One cover shape has to close both sides of a robot's forearm, close to grinding sparks and knocks. From the wrist-bend axis, x to the rear, the forearm is at its middle plane a 44 mm radius that widens at 8° to ±59.5 mm, with the knee blended to a 1350 mm radius; its rims lie 57 mm from that plane, where 1° of draft has taken 1 mm off each side, with M3 threads at (0, ±38.5), (−38.5, 0), (66, ±47.5) and (198, ±54.5), and its root stands out to 67 mm from x = 215 on, where the cover must finish flush. A gasket takes 0.4 mm; on the left, belt pulleys 26 mm across at x = 0 and 132 reach 63 mm and the first one's end screw 63.5 mm, on the right plug latches reach 62 mm and a cable tie, which turns with the wrist about x = 0, 62.4 mm, and 600 covers are needed a year.

A356, sand cast and painted, stands up to sparks and knocks. The outline and all seven screws are symmetrical about the forearm's axis, so one pattern serves left and right.

The flush face at 67 mm and a 3.5 mm wall put the inside at 63.5 mm, exactly where the pulley's screw ends. A track 34 mm wide is therefore milled 1 mm deeper from one pulley to the other. It gives 1 mm of air and leaves a 2.5 mm wall there; the rest keeps its full thickness, and on the right clears the cable tie by 1.1 mm.

The edge lies 1 mm inside the forearm's outline at the middle plane, level with its drafted sides at the rims, and stops 0.5 mm short of the root. A sand-cast edge can be 1 mm out over this length, so the casting must be located by its rear edge when the screw holes are drilled; the error then falls at the nose, where nothing is in its way. The M3 heads sit in notches open to the edge, 0.5 mm below the surface. The rim is machined flat for the gasket.

The model, in build123d:

```python
"""Forearm cover."""

import math
from functools import cache
from types import SimpleNamespace as Sizes
from build123d import *

COVER_WALL = 3.5
COVER_RELIEF = 1
STOCK = 2  # on machined faces
DRAFT, POCKET_DRAFT, BOSS_DRAFT = 1, 1.5, 2
EDGE = 3  # from the outer face down to the parting line; the outer edge is rounded almost as far
GASKET_GAP = 0.4
FAR = 400  # a cutter comes from outside the piece
CLEAR = {2.5: 2.9, 3: 3.4, 4: 4.5, 5: 5.5, 6: 6.6, 8: 9}
SPOT_FACE = {2.5: 5, 3: 6.5, 4: 8, 5: 10, 6: 11}
FLAT_UNITS = {
    "J2": Sizes(size=25, grade="high-torque", ratio=100, rated=87, peak=204, watts=400, grams=1310, seat=87, motor_at=84.5, flange=110, flange_high=18, out=85, long=34, span=30, circle=102, count=12, screw=4, long_screw=16, wall=6,
                out_circle=74, out_count=12, out_wall=6, wave=60, wave_long=16, ring=(89, 1.5), out_ring=(64, 1.5), bore=14, key=5, key_long=10, outer="6902", inner="6801", hub=12, sealed=True,
                pulley_at=13, pulley_long=19.5, recess=4.5, stub=12, stub_key=(4, 12), pitch=5, belt=15, centres=150),
    "J3": Sizes(size=20, ratio=100, rated=40, peak=82, watts=200, grams=810, seat=77, motor_at=75.5, flange=90, flange_high=15, out=70, long=29, span=26, circle=83, count=12, screw=3, long_screw=12, wall=6,
                out_circle=62, out_count=12, out_wall=6, wave=48, wave_long=14, ring=(73, 1.5), out_ring=(52, 1.5), bore=14, key=5, key_long=10, outer="6802", inner="6801", hub=10, sealed=True,
                pulley_at=11, pulley_long=13, recess=1, stub=12, stub_key=(4, 10), pitch=5, belt=9, centres=160),
    "J5": Sizes(size=14, ratio=80, rated=7.8, peak=23, watts=100, grams=380, seat=47.5, motor_at=36, flange=70, flange_high=12, out=50, long=23.5, span=19, circle=64, count=8, screw=3, long_screw=10, wall=4,
                out_circle=44, out_count=8, out_wall=3, wave=33, wave_long=10, ring=(54, 1.5), out_ring=(36, 1), bore=8, key=2, key_long=6, outer="6800", inner="686", hub=6, sealed=False,
                pulley_at=6.5, pulley_long=9, recess=2, stub=8, stub_key=(2, 6), pitch=3, belt=6, centres=132),
}
HTD = {5: Sizes(line=0.572, back=1.168, groove=(2.2, 3.7, 3.1, 1.4), flange=43, rim=1.2, tooth=[(0.58, 1.94), (1.07, 1.61), (1.44, 0.97), (1.8, 0)]),
       3: Sizes(line=0.381, back=0.85, groove=(1.28, 2.1, 1.84, 0.85), flange=26, rim=0.9, tooth=[(0.33, 1.1), (0.62, 0.9), (0.83, 0.55), (1, 0)])}
NOSE_R, ROOT_HALF_HIGH, FOREARM_TAPER, FOREARM_BLEND = 44, 59.5, 8, 1350
FOREARM_RIM = 57
FOREARM_HALF = 67
BAND_START = 215
FOREARM_SCREWS, FOREARM_NOSE_SCREW_R = [(66, 47.5), (198, 54.5)], 38.5


def sin(angle):
    return math.sin(math.radians(angle))


def cos(angle):
    return math.cos(math.radians(angle))


def tan(angle):
    return math.tan(math.radians(angle))


def polar(radius, angle, centre=(0, 0)):
    return centre[0] + radius * cos(angle), centre[1] + radius * sin(angle)


def above_and_below(spots):
    return [(u, way * v) for u, v in spots for way in (1, -1)]


class View:
    """A side of a piece: spots (u, v) lie in it, and levels count from the origin toward the eye."""

    def __init__(self, u, v, eye, origin=(0, 0, 0)):
        self.u, self.v, self.eye, self.origin = Vector(u), Vector(v), Vector(eye), Vector(origin)
        self.hand = round(self.eye.cross(self.u).dot(self.v))

    def point(self, level, spot=(0, 0)):
        return self.origin + self.u * spot[0] + self.v * spot[1] + self.eye * level

    def plane(self, level, spot=(0, 0), turn=0):
        return Plane(self.point(level, spot), x_dir=self.u * cos(turn) + self.v * sin(turn), z_dir=self.eye)

    def at(self, level, spot=(0, 0), turn=0):
        return Location(self.plane(level, spot, turn))

    def about(self, origin):
        return View(self.u, self.v, self.eye, self.origin + origin)

    def behind(self):
        return View(self.u, self.v, -self.eye, self.origin)

    def turned(self, angle=0):
        """The right-handed view whose spots are the x and y of a piece placed with this turn."""
        u = self.u * cos(angle) + self.v * sin(angle)
        return View(u, self.eye.cross(u), self.eye, self.origin)

    def facing(self, near, far):
        """The view in which level near lies above level far, and both levels in it."""
        return (self, near, far) if near > far else (self.behind(), -near, -far)


LEFT = View((1, 0, 0), (0, 0, 1), (0, -1, 0))


def round_end(r, first, last, centre=(0, 0)):
    """Two corners whose fillets make one arc about centre."""
    quarter = (last - first) / 4
    return [(*polar(r / cos(quarter), first + k * quarter, centre), r) for k in (1, 3)]


def long_hole(a, b, wide):
    angle = math.degrees(math.atan2(b[1] - a[1], b[0] - a[0]))
    return round_end(wide / 2, angle - 90, angle + 90, b) + round_end(wide / 2, angle + 90, angle + 270, a)


def legs(outline):
    """For each corner: its point, radius, the ways to both neighbours, and half the angle between them."""
    for before, (u, v, r), after in zip(outline[-1:] + outline[:-1], outline, outline[1:] + outline[:1]):
        point = Vector(u, v)
        back, on = (Vector(*before[:2]) - point).normalized(), (Vector(*after[:2]) - point).normalized()
        yield point, r, back, on, back.get_angle(on) / 2


def inset(outline, by, least=1):
    moved = []
    for point, r, back, on, half in legs(outline):
        convex = 1 if on.cross(back).Z > 0 else -1
        point += (back + on).normalized() * (convex * by / sin(half))
        moved.append((point.X, point.Y, max(r - convex * by, least)))
    return moved


def arcs(outline):
    """Start, middle and end of each corner's fillet."""
    return [(p + back * (r / tan(half)), p + (back + on).normalized() * (r / sin(half) - r), p + on * (r / tan(half))) for p, r, back, on, half in legs(outline)]


def sketch(outline, hand=1):
    fillets = arcs([(u, hand * v, r) for u, v, r in outline[::hand]])
    with BuildSketch() as shape:
        with BuildLine():
            for (start, middle, end), following in zip(fillets, fillets[1:] + fillets[:1]):
                if (end - start).length > 1e-6:
                    ThreePointArc(start, middle, end)
                if (following[0] - end).length > 1e-6:
                    Line(end, following[0])
        make_face()
    return shape.sketch


def block(view, outline, base, tip, draft=DRAFT, edge=0):
    """An outline extruded from level base to level tip, with draft and a round on its far edges."""
    view, tip, base = view.facing(tip, base)
    with BuildPart() as body:
        extrude(sketch(outline, view.hand), amount=tip - base, taper=draft)
        if edge:
            fillet(body.faces().sort_by(Axis.Z)[-1].edges(), edge)
    return view.at(base) * body.part


def bosses(view, spots, d, base, tip, draft=BOSS_DRAFT, edge=0):
    """Round bosses that are d across at their tips."""
    view, tip, base = view.facing(tip, base)
    with BuildPart() as boss:
        if draft:
            Cone(d / 2 + (tip - base) * tan(draft), d / 2, tip - base, align=UP)
        else:
            Cylinder(d / 2, tip - base, align=UP)
        if edge:
            fillet(boss.faces().sort_by(Axis.Z)[-1].edges(), edge)
    return [view.at(base, spot) * boss.part for spot in spots]


def turned(section):
    """A section of (radius, z) points, revolved about z."""
    with BuildPart() as body:
        with BuildSketch(Plane.XZ):
            Polygon(*section, align=None)
        revolve(axis=Axis.Z)
    return body.part


def hollow(room, *standing):
    """A cast pocket: the room, less the bosses and ribs that stand in it."""
    with BuildPart() as pocket:
        add(room)
        for solids in standing:
            add(solids, mode=Mode.SUBTRACT)
    return pocket.part


UP = (Align.CENTER, Align.CENTER, Align.MIN)
FEATURES = []


def feature(kind, view, start, end, **sizes):
    view, start, end = view.facing(start, end)
    FEATURES.append(Sizes(kind=kind, view=view, start=start, end=end, **sizes))
    return view, start, end


def cut_round(view, spots, section):
    cutter = turned(section)
    add([view.at(0, spot) * cutter for spot in spots], mode=Mode.SUBTRACT)


def face(view, start, end):
    view, start, end = feature("face", view, start, end)
    split(bisect_by=view.plane(end), keep=Keep.BOTTOM)


def pocket(view, outline, start, end):
    view, start, end = feature("pocket", view, start, end, outline=outline)
    add(block(view, outline, end, FAR, 0), mode=Mode.SUBTRACT)


def holes(view, spots, d, start, end, kind="drill", point_angle=140):
    """kind: "drill", "ream" (H7) or "flat" (a spot face or counterbore)."""
    view, start, end = feature(kind, view, start, end, d=d, spots=spots)
    drill, drilled = (round(d - 0.2, 1), end - 1) if kind == "ream" else (d, end)
    point = 0 if kind == "flat" else drill / 2 / tan(point_angle / 2)
    step = [(drill / 2, drilled), (drill / 2, end)] if kind == "ream" else []
    cut_round(view, spots, [(0, drilled - point), *step, (d / 2, end), (d / 2, FAR), (0, FAR)])


def cover_casting(view, outline, spots, size, rim, top):
    """A shallow tray, parted at its plate, with a boss for each rim screw."""
    open_end, floor = rim + GASKET_GAP - STOCK, top - COVER_WALL
    with BuildPart() as cover:
        add(block(view, outline, top - EDGE, open_end))
        add(block(view, outline, top - EDGE, top, edge=EDGE - 0.1))
        room = block(view, inset(outline, COVER_WALL + (floor - open_end) * tan(DRAFT), 3), open_end - 1, floor, POCKET_DRAFT, 2)
        add(hollow(room, bosses(view, spots, SPOT_FACE[size] + 5, floor + 1, open_end - 2)), mode=Mode.SUBTRACT)
    return cover.part


def outward(outline, spot):
    """The way from a rim screw to the nearest edge."""
    edge = sketch(outline).face().outer_wire().distance_to_with_closest_points(Vector(*spot))[1]
    return (edge - Vector(*spot)).normalized()


def screw_notch(outline, spot, size):
    """The screw heads lie in notches that are open to the edge."""
    way = outward(outline, spot)
    return long_hole(spot, (spot[0] + 8 * way.X, spot[1] + 8 * way.Y), SPOT_FACE[size] + 0.5)


def cover_seat(top, size):
    return top - size - 0.5


def machined_cover(view, outline, spots, size, rim, top, relief=None):
    """relief is milled out inside, over shaft ends and pulleys."""
    seat = cover_seat(top, size)
    with BuildPart() as cover:
        add(cover_casting(view, outline, spots, size, rim, top))
        face(view, rim - STOCK, rim + GASKET_GAP)
        if relief:
            pocket(view, relief, top - COVER_WALL, top - COVER_WALL + COVER_RELIEF)
        for spot in spots:
            pocket(view, screw_notch(outline, spot, size), top, seat)
        holes(view, spots, CLEAR[size], seat, rim - 1)
    return cover.part


FOREARM_KNEE = (ROOT_HALF_HIGH * cos(FOREARM_TAPER) - NOSE_R) / sin(FOREARM_TAPER)
FOREARM_SCREW_SPOTS = [polar(FOREARM_NOSE_SCREW_R, angle) for angle in (90, 180, 270)] + above_and_below(FOREARM_SCREWS)
J5_MOTOR = (FLAT_UNITS["J5"].centres, 0)


def forearm_outline(end, r=0):
    blend = min(FOREARM_BLEND, (end - r - 1 - FOREARM_KNEE) / tan(FOREARM_TAPER / 2))
    return [*round_end(NOSE_R, 90 + FOREARM_TAPER, 270 - FOREARM_TAPER), (FOREARM_KNEE, -ROOT_HALF_HIGH, blend), (end, -ROOT_HALF_HIGH, r), (end, ROOT_HALF_HIGH, r), (FOREARM_KNEE, ROOT_HALF_HIGH, blend)]


FOREARM_COVER = inset(forearm_outline(BAND_START + 0.5, 4), 1)


@cache
def make_forearm_cover():
    return machined_cover(LEFT, FOREARM_COVER, FOREARM_SCREW_SPOTS, 3, FOREARM_RIM, FOREARM_HALF, long_hole((0, 0), J5_MOTOR, HTD[FLAT_UNITS["J5"].pitch].flange + 8))


result = make_forearm_cover()
```
